- Joins the 21 cross-rods of a cooking grate into one piece and keeps the grate in place over the fire. Two are used per grate, so 100,000 a year.
- Datum: centre of the grate, on the underside of its rods.
- Rods: 3 mm stainless wire, 240 long, at 17 mm pitch, filling 343 mm of length. Their ends rest on the bowl's ledge and carry the food.
- Position: under the rods, 88 mm either side of the centreline.
- Bowl: the mouth below the ledge is 374.2 x 225.2 inside. The rim around the ledge is 392.4 x 243.4 inside, with corners of 31.2 radius. No gap at the ends of the grate may exceed 20 mm, wherever it slides.
- Sits over hot coals, in contact with grease and salt, and is washed often.

The rods already rest on the ledge, so this piece only has to space them and stop the grate from wandering. A straight wire does both. I use 304 stainless, like the rods: it welds to them by resistance at each crossing and needs no coat near food, only passivating after welding.

The wire is 5 mm thick, stiffer than the rods it ties together. Its length of 372 mm leaves 1.1 mm to the bowl at each end. The outer rods normally stand 15.6 mm from the end walls, so the widest slot with the grate pushed over is about 17 mm. With a wire cut flush with the rods at 343, only the tips of the outer rods would stop the grate, in the rim's rounded corners. They meet those after about 4.1 mm, so the slot would open to 19.7 mm, a bare 0.3 mm inside the limit. The ends are chamfered 0.4 mm, so they don't scratch the enamel or a hand.

The part in CadQuery (millimetres):

```python
"""Grate carrier, drawn along Z about its own centre; in the grate it lies lengthwise under the rods."""

import cadquery as cq

ROD_END = 0.4
CARRIER_D = 5
CARRIER_L = 372
d = CARRIER_D
length = CARRIER_L

result = (
    cq.Workplane("XY")
    .circle(d / 2)
    .extrude(length / 2, both=True)
    .faces("<Z or >Z")
    .edges()
    .chamfer(ROD_END)
)
```
